Top plate of a robot's vertical slide: a ball screw and its motor hang from it, joined by a belt above. Datum: the screw's axis on the part's lower face, x forwards.

- Slide body below, x -43 to 1, 62 mm wide: M3 threads at (-36, ±24) and (-5, ±27); 3 mm pins, 4 mm proud, at (-24, ±27). Sensor slots 3.2 wide, 3 deep, in both flanks at x -19, which run 4 mm on into this part.
- Bearing block below: M3 threads at (±9, ±17). Its 22 mm bearing stands 1.5 mm proud, under a 0.2 mm shim.
- Motor below at x -84: 40 mm square, pilot 30, four M4 on a 46 mm circle, pulley 26 mm across. Belt adjustment ±1.5 mm.
- The part passes a window 64 mm wide behind the body.
- Belt cover above: M3 at x -14 and 9, y ±26.5. Front strip, its back at x 16.5: M3 at y ±9, 4 mm up.
- Loads: 520 N thrust; belt pull 160 N, 19 mm above mid-plate.
- 200 a year.

One plate carries both shafts, so the belt's pull stays inside it. It is 62 mm wide, to match the slide body and pass the window, and reaches back to x = -111, over the whole motor.

The belt bends it with 160 x 19 = 3.0 N m. The weakest section crosses the middle of the motor's pilot slot, where about 32 mm of width remains: 3,000 / (32 x 8² / 6) = 9 MPa. So 8 mm of 6061-T6 is ample. It also sinks the M3 heads by 3.3 mm and leaves 4.7 under them. The plate is milled and anodised.

The bearing's recess is 1.7 mm deep, for 1.5 mm of bearing and the shim. The opening above is 18 mm, so upward thrust meets the outer ring only.

The motor's pilot and screws sit in slots 3 mm longer than wide, which give the ±1.5 mm. The pilot's slot is 30.2 mm across, so the 26 mm pulley drops through it and frees the belt.

The part in FreeCAD (millimetres):

```python
"""Belt plate. Hangs the ball screw and the Z motor; the motor's slots set the belt's tension, and its pulley drops through to free the belt."""

import math
import FreeCAD as App
import Part
from FreeCAD import Vector


def polar(r, angle, about=(0, 0)):
    return about[0] + r * math.cos(math.radians(angle)), about[1] + r * math.sin(math.radians(angle))


def ring(d, count, first=0, about=(0, 0)):
    return [polar(d / 2, first + 360 * k / count, about) for k in range(count)]


def grid(us, vs):
    return [(u, v) for u in us for v in vs]


def pair(half):
    return -half, half


DOWEL_FREE = 0.02
DOWEL_SLOT = 1
SHIM = 0.2
PITCH = {3: 0.5, 4: 0.7, 5: 0.8, 6: 1.0, 12: 1.75}
CLEAR = {3: 3.4, 4: 4.5, 5: 5.5, 6: 6.6, 8: 9}
COUNTERBORE = {3: 6.2, 4: 7.8, 5: 9.5, 6: 11}
SMALL_LEAD_IN = 0.3
CENTRE = [(0, 0)]
MODULE_W = 62
SENSOR_SLOT, SLOT_RUN_OUT = (-19, 3.2, 3), 4  # it runs on into the belt plate
END_SCREWS, END_DOWELS = grid([-36], pair(24)) + grid([-5], pair(27)), grid([-24], pair(27))
MODULE_FRONT = 16.5
END_R = 6
THRUST_BEARING = (8, 22, 7)
BEARING_LIP = 18
BEARING_PILOT = 1.5
BEARING_SCREWS = grid(pair(9), pair(17))
BELT_PITCH = 3
PULLEY_TEETH = 24
BELT_TEETH = 80
Z_SERVO_X = -(BELT_TEETH - PULLEY_TEETH) * BELT_PITCH / 2
BELT_REAR = -111
BELT_PLATE_T = 8
TENSION = 1.5
BELT_COVER_SCREWS = grid((-14, 9), pair(26.5))
Z_SERVO_PILOT = 30
Z_SERVO_SCREWS = ring(46, 4, 45, (Z_SERVO_X, 0))
STRIP_Y, END_GRIP = pair(9), 4.7
WAYS = {"+x": (1, 0, 0), "+z": (0, 0, 1), "-z": (0, 0, -1)}


def on(side, level, points):
    """Places on the face that looks toward side; points give the other two coordinates."""
    k = "xyz".index(side[1])
    return [(Vector(*p[:k], level, *p[k:]), Vector(*WAYS[side])) for p in points]


def hole(places, d, depth):
    return [Part.makeCylinder(d / 2, depth, point, out * -1) for point, out in places]


def seat(places, d, depth, lead):
    """A bore that fits, with its lead-in."""
    return hole(places, d, depth) + [
        Part.makeCone(d / 2 + lead, d / 2 - 0.1, lead + 0.1, point, out * -1) for point, out in places
    ]


def slot(x, y, between, d, depth, angle=0):
    """A slot up from z = 0; between is the distance of its end centres."""
    h, r = between / 2, d / 2
    a, b, c, e = Vector(-h, -r, 0), Vector(h, -r, 0), Vector(h, r, 0), Vector(-h, r, 0)
    wire = Part.Wire([
        Part.LineSegment(a, b).toShape(),
        Part.Arc(b, Vector(h + r, 0, 0), c).toShape(),
        Part.LineSegment(c, e).toShape(),
        Part.Arc(e, Vector(-h - r, 0, 0), a).toShape(),
    ])
    solid = Part.Face(wire).extrude(Vector(0, 0, depth))
    solid.Placement = App.Placement(Vector(x, y, 0), App.Rotation(Vector(0, 0, 1), angle))
    return solid


def locating(points, d, depth):
    """For two dowels: a reamed hole, and a slot that points at it."""
    start, end = points
    angle = math.degrees(math.atan2(end[1] - start[1], end[0] - start[0]))
    return seat(on("-z", 0, [start]), d + DOWEL_FREE, depth, SMALL_LEAD_IN) + [
        slot(*end, DOWEL_SLOT, d + DOWEL_FREE, depth, angle)
    ]


def tapped(places, m, depth):
    """A blind thread, with its core hole 2.5 pitches deeper."""
    return hole(places, m, depth) + hole(places, m - PITCH[m], depth + 2.5 * PITCH[m])


def sunk(places, m, depth, sink):
    """A counterbored hole for a cap screw."""
    return hole(places, CLEAR[m], depth) + hole(places, COUNTERBORE[m], sink)


plate = Part.makeBox(MODULE_FRONT - BELT_REAR, MODULE_W, BELT_PLATE_T, Vector(BELT_REAR, -MODULE_W / 2, 0))
front_corners = [
    e for e in plate.Edges
    if e.CenterOfMass.x > MODULE_FRONT - 0.01 and e.BoundBox.ZLength > BELT_PLATE_T / 2
]
plate = plate.makeFillet(END_R, front_corners)

cuts = [slot(Z_SERVO_X, 0, 2 * TENSION, Z_SERVO_PILOT + 0.2, BELT_PLATE_T)]
cuts += [slot(x, y, 2 * TENSION, CLEAR[4], BELT_PLATE_T) for x, y in Z_SERVO_SCREWS]
x, width, deep = SENSOR_SLOT
cuts += [slot(x, y, 2 * deep - width, width, SLOT_RUN_OUT, 90) for y in pair(MODULE_W / 2)]
cuts += seat(on("-z", 0, CENTRE), THRUST_BEARING[1], BEARING_PILOT + SHIM, SMALL_LEAD_IN)
cuts += hole(on("-z", 0, CENTRE), BEARING_LIP, BELT_PLATE_T)
cuts += sunk(on("+z", BELT_PLATE_T, BEARING_SCREWS + END_SCREWS), 3, BELT_PLATE_T, BELT_PLATE_T - END_GRIP)
cuts += locating(END_DOWELS, 3, BELT_PLATE_T)
cuts += hole(on("+z", BELT_PLATE_T, BELT_COVER_SCREWS), 3, BELT_PLATE_T)
cuts += tapped(on("+x", MODULE_FRONT, grid(STRIP_Y, [BELT_PLATE_T / 2])), 3, 5.5)

for tool in cuts:
    plate = plate.cut(tool)

result = plate.removeSplitter()
Part.show(result)
```
